This plate closes the top of a six-rotor drone's hub, 20 mm above a matching lower plate. Six arms lie 60° apart, the first along +x, with the nose at +y. Each arm has two clamps under the plate, at 62 and 112 mm radius. Each clamp is 12 × 31 mm, with M3 screws 11.5 mm either side of the arm's line and 3.1 mm spigots 5.8 mm either side; a further M3 bolt stands on the line at 62 mm. At full thrust a rotor pushes the outer clamp up with 122 N and pulls the inner one down with 104 N. An 84 mm round circuit board under the centre must lift out upward. A power module, 34 × 18 mm in section, must pass through at the nose. Four M3 deck spacers stand at 100 × 90 mm, and two 6.5 mm leads need tying down at y = 54. We need 100 a year.

The plate needs stiffness, many accurate holes and little weight, and it must not short the leads that lie on it. I rout it from 1.6 mm G10 glass-epoxy, which needs no tooling at 100 a year.

- The outline has twelve sides and measures 240 mm across the arms, so 2 mm of sheet remains beyond each outer clamp.
- An 88 mm hatch lets the 84 mm board out and still leaves 12 mm of sheet inside the inner clamps.
- The nose window is 20 × 50 mm, which clears the module's 18 mm thickness by 1 mm on either side. The same window repeats between the other arms, where it saves weight and passes leads.
- Spigot holes are 3.0 mm, so the 3.1 mm spigots press in and hold the clamps until the hub is closed. Screw holes are 3.4 mm.
- Two 4.5 mm holes, 16 mm apart at y = 54, take a cable tie over the leads.

The model, in CadQuery:

```python
"""Upper hub plate."""

import math

import cadquery as cq

M3_CLEAR = 3.4
ARM_COUNT = 6
ARM_PITCH = 360 / ARM_COUNT
CLAMP_RS = (62, 112)  # one moulded half serves both; the tube bends most at the outer clamp, and is not drilled there
CLAMP_SCREW_Y = 11.5
CLAMP_POCKET_Y = 5.8
SPIGOT_HOLE = 3
TIE_HOLE = 4.5
HUB_T = 1.6
HUB_R, HUB_FLAT, HUB_CORNER = 120, 50, 8
HUB_WINDOW_R, HUB_WINDOW_L, HUB_WINDOW_W, WINDOW_CORNER = 96, 20, 50, 5  # the power module passes through on its leads
HUB_HATCH = 88
MAIN_TIE_Y = 54
MAIN_TIE_PITCH = 16
DECK_POSTS = (100, 90)


def on_arms(points):
    """The points of the arm along +x, repeated for every arm."""
    angles = [math.radians(k * ARM_PITCH) for k in range(ARM_COUNT)]
    return [
        (x * math.cos(a) - y * math.sin(a), x * math.sin(a) + y * math.cos(a))
        for a in angles
        for x, y in points
    ]


def hub_outline(centre_hole):
    """What the two hub plates share: a flat, the holes of two clamps and a window for each arm."""
    windows = (
        cq.Workplane("XY")
        .polarArray(HUB_WINDOW_R, ARM_PITCH / 2, 360, ARM_COUNT)
        .rect(HUB_WINDOW_L, HUB_WINDOW_W)
        .extrude(HUB_T)
        .edges("|Z")
        .fillet(WINDOW_CORNER)
    )
    return (
        cq.Workplane("XY")
        .polyline(on_arms([(HUB_R, side * HUB_FLAT / 2) for side in (-1, 1)]))
        .close()
        .extrude(HUB_T)
        .edges("|Z")
        .fillet(HUB_CORNER)
        .cut(windows)
        .faces(">Z")
        .workplane(origin=(0, 0, 0))
        .hole(centre_hole)
        .pushPoints(on_arms([(r, side * CLAMP_SCREW_Y) for r in CLAMP_RS for side in (-1, 1)] + [(CLAMP_RS[0], 0)]))
        .hole(M3_CLEAR)
        .pushPoints(on_arms([(r, side * CLAMP_POCKET_Y) for r in CLAMP_RS for side in (-1, 1)]))
        .hole(SPIGOT_HOLE)
    )


plate = (
    hub_outline(HUB_HATCH)
    .faces(">Z")
    .workplane(origin=(0, 0, 0))
    .rarray(*DECK_POSTS, 2, 2)
    .hole(M3_CLEAR)
    .pushPoints([(side * MAIN_TIE_PITCH / 2, MAIN_TIE_Y) for side in (-1, 1)])
    .hole(TIE_HOLE)
)

result = plate
```
